We need 2,400 a year of the link that drives one leg of a crank-driven walking robot. Measured along one straight line from the crank pin, a 1 mm wire turning at 136 rpm, it meets a rocker at 11 mm and the leg at 29 mm, both on M2 screws that must turn freely. These distances shape the step, so they must repeat from piece to piece. In assembly the link is threaded along the crankshaft, round bends of 2 mm radius. A second link works on the same crank pin, 1.4 mm away from middle to middle. When a foot is held and the motor stalls, the rocker can pull square across the link with about 24 N.

I take the stall as bending over three points: 24 N x 11 x 18 / 29 = 164 N mm at the middle hole. A strip 5 mm wide and 1 mm thick, less a 2.1 mm hole, has a section modulus of 3.9 mm³ there, so it bears 42 MPa. Rigid PVC yields at about 50, so this is close, and a held leg is the first thing to test.

The 1 mm sheet leaves 0.4 mm to the neighbouring link. The crank's hole is 1.2 mm: over 1 mm of thickness a 2 mm bend bows by only 0.06 mm, so the link slips round it. The screws get 2.1 mm holes, close enough to keep the foot from wandering.

All three holes are drilled and the outline routed in one set-up, which holds their pitch. The ends reach 2.5 mm past the centres of the outer holes, with clipped corners.

CAD program (FreeCAD, mm):

```python
"""Arm."""

import FreeCAD as App
import Part
from FreeCAD import Vector

SHEET = 1
CRANK_HOLE = 1.2
SCREW_HOLE = 2.1
ARM_INNER, ARM_LENGTH = 11, 29
LINK_W = 5
LINK_END = 2.5
CLIP = 1.2
ARM_HOLES = [(0, 0, CRANK_HOLE), (ARM_INNER, 0, SCREW_HOLE), (ARM_LENGTH, 0, SCREW_HOLE)]
width = LINK_W
holes = ARM_HOLES

length = holes[-1][0]
x0, x1 = -LINK_END, length + LINK_END
y0, y1 = -width / 2, width / 2
outline = Part.makePolygon([
    Vector(x0 + CLIP, y0, 0),
    Vector(x1 - CLIP, y0, 0),
    Vector(x1, y0 + CLIP, 0),
    Vector(x1, y1 - CLIP, 0),
    Vector(x1 - CLIP, y1, 0),
    Vector(x0 + CLIP, y1, 0),
    Vector(x0, y1 - CLIP, 0),
    Vector(x0, y0 + CLIP, 0),
    Vector(x0 + CLIP, y0, 0),
])
part = Part.Face(outline).extrude(Vector(0, 0, SHEET))
for x, y, d in holes:
    part = part.cut(Part.makeCylinder(d / 2, SHEET + 2, Vector(x, y, -1)))

result = part
Part.show(result)
```
